A drone's thin domed cover has to stay round and press evenly on the hull's seal, and this stiffener inside it does both jobs. Measured from the arm joints, the seal's top lies at a height of 70.5 mm on radius 148, is 6 mm wide and pushes up with 56 N in all; the cover's inner face has a radius of 156.2 mm at that height and 154.4 mm at 72.5. On two opposite sides the cover bulges outward behind a flat, 36 mm wide at the hinge and 19 mm at the latch, so that the room there reaches about 157.4 mm from the axis. Rain may reach the seal's outer side at -20 to 60 °C, and the yearly need is 100.

The seal needs a flat, continuous land, and the cover needs a hoop that is stiff in its own plane. A flat ring does both. It is routed from 2 mm phenolic laminate, which doesn't disturb a receiver under the cover.

The bore has a radius of 137 mm and the rim reaches about 155.6, so the ring is some 18 mm wide. That covers the seal from 145 to 151 mm with room for it to wander. The rim is bevelled by 41°, close to the cover's slope, so it lies against the wall over most of its thickness and glues there. A 0.4 mm land is left at the bottom so the edge isn't a knife.

Two tabs fill the hollows behind the flats, about 32 and 15 mm wide at the front. Without them the ring would stand nearly 2 mm off the cover there, with nothing to glue to. Rain outside the seal also reaches the joint between ring and cover, so the glue must run all the way round without a break. At both sides of each tab it has to fill a gap that widens from 0.9 mm at the bottom to 1.7 mm at the top, or water gets past the seal.

The model, in CadQuery:

```python
"""Lid ring. Its bevelled rim lies against the dome, and two tabs fill the hollows behind the flats.

Its underside is drawn on z = 0, which lies 70.5 above the arm joints; SEAM_Z, LID_RING_Z and the dome's heights are measured from those joints.
"""

import math
import cadquery as cq

GLUE = 0.1  # bond line of flexible polyurethane between ring and lid
PLATE = 2  # laminate sheet
HULL = (184, 126, 90, 2.2, 2.6)
LID_WALL = 1.8
SEAM_Z = 66
SEAM_GAP = 0.5
RIM_H = 1.5
GASKET = (6, 4, 0.8)
GASKET_SQUEEZE = 1
LID_RING_R, LID_RING_BEVEL, LID_RING_LAND = 137, 41, 0.4  # keeps the lid round on its gasket
HINGE_ANGLE, LID_LATCH_ANGLE = 270, 90
PAD_W, HINGE_PAD_W, PAD_RISE, PAD_DEPTH, PAD_TAPER = 19, 36, 1, 9, 35  # moulded flats under latches and hinge


def sin(degrees):
    return math.sin(math.radians(degrees))


def tan(degrees):
    return math.tan(math.radians(degrees))


def hull_at(z):
    """Radius of the dome at a height, and its slope there in degrees."""
    a, b, _, n, _ = HULL
    r = a * (1 - (z / b) ** n) ** (1 / n)
    return r, math.degrees(math.atan2((r / a) ** (n - 1) / a, (z / b) ** (n - 1) / b))


SEAM_R, SEAM_SLOPE = hull_at(SEAM_Z + SEAM_GAP / 2)
LID_RING_Z = SEAM_Z + RIM_H + GASKET[1] - GASKET_SQUEEZE

bevel, inside = PLATE - LID_RING_LAND, LID_WALL + GLUE
r, slope = hull_at(LID_RING_Z + PLATE)
top = round(r - inside / sin(slope), 1)
bottom = top + bevel * tan(LID_RING_BEVEL)
front = SEAM_R + (PAD_RISE - inside) / sin(SEAM_SLOPE) - (LID_RING_Z + LID_RING_LAND - SEAM_Z - SEAM_GAP / 2) / tan(SEAM_SLOPE)
flank = PAD_DEPTH * sin(SEAM_SLOPE) * tan(PAD_TAPER)
ring = (
    cq.Workplane("XZ")
    .polyline([(LID_RING_R, 0), (bottom, 0), (bottom, LID_RING_LAND), (top, PLATE), (LID_RING_R, PLATE)])
    .close()
    .revolve(360, (0, 0, 0), (0, 1, 0))
)
for angle, width in ((HINGE_ANGLE, HINGE_PAD_W), (LID_LATCH_ANGLE, PAD_W)):
    y, root = width / 2 - inside, front - PAD_DEPTH
    tab = [(root, -y - flank), (front, -y), (front, y), (root, y + flank)]
    land = cq.Workplane("XY").polyline(tab).close().extrude(LID_RING_LAND)
    slant = cq.Workplane("XY").workplane(offset=LID_RING_LAND).polyline(tab).close().extrude(bevel, taper=LID_RING_BEVEL)
    for piece in (land, slant):
        ring = ring.union(piece.rotate((0, 0, 0), (0, 0, 1), angle))

result = ring
```
